The gearmotor of a reversing conveyor belt rides on the drum's shaft, and an arm keeps it from turning. The arm is bolted to the belt's side plate, and this part fills the space between them.

- From the side plate's outer face to the arm's inner face: 47 mm.
- An M10 bolt passes through side plate, spacer and arm, 200 mm from the drum's axis.
- The hole in the side plate is round, 11 mm. The one in the arm is a slot 11 mm wide, because the arm moves with the drum when the belt is tensioned.
- Torque: 28 Nm at peak, in both directions.
- Washed down with the belt.
- One per machine, 60 a year.

At 200 mm from the axis, 28 Nm is a side force of only 140 N. It bends the spacer with 140 N × 47 mm = 6.6 Nm, which is about 10 MPa in the section chosen. Strength settles nothing here; the seat on the slot does.

An outside diameter of 20 mm leaves 4 mm of bearing face on each side of the 11 mm slot, counted from the spacer's 12 mm bore, so the bolt can clamp the arm without the spacer sinking in. The 12 mm bore slips over an M10 bolt easily.

Its length is the full 47 mm, with square ends, so that tightening the bolt does not pull the arm out of line. I turn it from round 304 bar: drill, face and part off in one clamping.

The model, in build123d:

```python
"""Arm spacer."""

from build123d import *

BELT_Y = 640
BELT_IN = 215
BELT_SIDE_T = 3
BELT_OUT = BELT_IN + BELT_SIDE_T
ARM_Y = 905
THROUGH = 3000
CENTRE = [(0, 0)]
CUT = Mode.SUBTRACT


def pad(sketch, z0, z1, plane=Plane.XY, mode=Mode.ADD):
    """Extrudes a sketch from z0 to z1 over a plane."""
    extrude(plane.offset(z0) * sketch, z1 - z0, dir=plane.z_dir, mode=mode)


def boss(d, z0, z1, at=CENTRE, plane=Plane.XY, mode=Mode.ADD):
    with BuildSketch() as face:
        with Locations(*at):
            Circle(d / 2)
    pad(face.sketch, z0, z1, plane, mode)


def holes(d, at=CENTRE, z0=-THROUGH, z1=THROUGH, plane=Plane.XY):
    boss(d, z0, z1, at, plane, CUT)


with BuildPart() as piece:
    boss(20, 0, ARM_Y - BELT_Y - BELT_OUT)
    holes(12)

result = piece.part
```
